Pitch control on a small electric aeroplane comes from one hinged surface behind the tailplane. Take the hinge line as datum: it runs across at the tailplane's underside.

The bay is 253.6 mm wide. The tailplane is 4.3 mm thick at the hinge and its trailing edge, 36.5 mm aft, is 3 mm thick; your surface continues it. The tailplane's edge stands 0.5 mm ahead of the hinge line and leans 7° forward going up. Tape underneath and in the groove forms the hinge. Travel is 25° up and down.

A control horn stands on top, 12 mm right of the centre and 12 mm aft of the hinge. Its base is 7.5 × 14 mm. Its stem, 5 mm fore and aft and 1.5 mm wide, goes through to a keeper plate of 8 × 12.5 mm underneath, and the two must clamp exactly 3.6 mm of material.

The air's moment about the hinge reaches 0.037 N m in a dive. It must be light. We need 20,000 a year.

Bead foam, fused in a mould, keeps this tail piece light: about 247 × 36 × 3.6 mm at 0.15 g/cm³, or 5 g. It is 246.8 mm wide, which leaves 3.4 mm at each end of the bay, so it cannot rub when it swings.

The front face starts 0.5 mm behind the hinge line, for a 1 mm gap that the tapes bridge. It leans 20° aft. With the tailplane's 7° the groove opens 27°, so the surface reaches 25° up before the faces meet. Downward the groove simply opens.

At the horn the foam is about 3.9 mm thick and tapers. Shallow flats above and below bring it to the 3.6 mm that the horn and keeper clamp, so neither rocks. They are 0.3 mm larger than the plates all round. A slot of 2 × 5.6 mm between them passes the stem.

The mould parts at the underside, so the bevel draws upward.

The part in FreeCAD (millimetres):

```python
"""Elevator.

x runs to the right from the centre, y forward from the aeroplane's nose, z up from the tailplane's middle plane.
A station is a distance aft of the nose; the hinge line lies at station 566, 2.15 mm below z = 0.
"""

from math import atan, degrees, radians, tan
import FreeCAD as App
import Part
from FreeCAD import Vector

STAB_EDGE = 3
HINGE_GAP = 1
BEVELS = (3, 20)
STAB_CREST, STAB_TRAILING = 546, 602.5
STAB_THICK = 5
ELEVATOR_AT, ELEVATOR_HALF, ELEVATOR_HORN_X, ELEVATOR_STEM = 566, 123.4, 12, 12
HORN_BASE = (7.5, 14, 1.2)
GRIP = 3.6
HORN_KEEPER = (8, 12.5, 1.4)


def prism(points, half):
    """A solid from a profile of y and z, reaching half to either side of the centre."""
    corners = [Vector(-half, y, z) for y, z in points]
    face = Part.Face(Part.makePolygon(corners + corners[:1]))
    return face.extrude(Vector(2 * half, 0, 0))


def behind_hinge(hinge, lean, gap):
    """All that lies aft of a hinge's bevel, which starts gap behind the line and leans aft."""
    rise = tan(radians(lean))
    aft = prism([(-gap + 2 * rise, -2), (-gap - 20 * rise, 20), (-90, 20), (-90, -2)], 400)
    return aft.transformed(hinge.toMatrix())


STAB_TAPER = (STAB_THICK - STAB_EDGE) / 2 / (STAB_TRAILING - STAB_CREST)


def stab_half(station):
    """Half the thickness, aft of the crest."""
    return STAB_EDGE / 2 + STAB_TAPER * (STAB_TRAILING - station)


ELEVATOR_HINGE = App.Placement(
    Vector(0, -ELEVATOR_AT, -stab_half(ELEVATOR_AT)),
    App.Rotation(Vector(1, 0, 0), -degrees(atan(STAB_TAPER))),
)

elevator = prism(
    [
        (-STAB_CREST, -STAB_THICK / 2),
        (-STAB_CREST, STAB_THICK / 2),
        (-STAB_TRAILING, STAB_EDGE / 2),
        (-STAB_TRAILING, -STAB_EDGE / 2),
    ],
    ELEVATOR_HALF,
)
elevator = elevator.common(behind_hinge(ELEVATOR_HINGE, BEVELS[1], HINGE_GAP / 2))

stem = Vector(ELEVATOR_HORN_X, -ELEVATOR_AT - ELEVATOR_STEM, 0)
elevator = elevator.cut(Part.makeBox(2, 5.6, 10, stem + Vector(-1, -2.8, -5)))
for way, (width, length, _) in ((1, HORN_BASE), (-1, HORN_KEEPER)):  # flats for the horn and its keeper
    bottom = min(way * GRIP / 2, way * 5)
    flat = Part.makeBox(
        width + 0.6, length + 0.6, 5 - GRIP / 2,
        stem + Vector(-width / 2 - 0.3, -length / 2 - 0.3, bottom),
    )
    uprights = [e for e in flat.Edges if e.BoundBox.ZLength > 1]
    elevator = elevator.cut(flat.makeFillet(1, uprights))

result = elevator.removeSplitter()
Part.show(result)
```
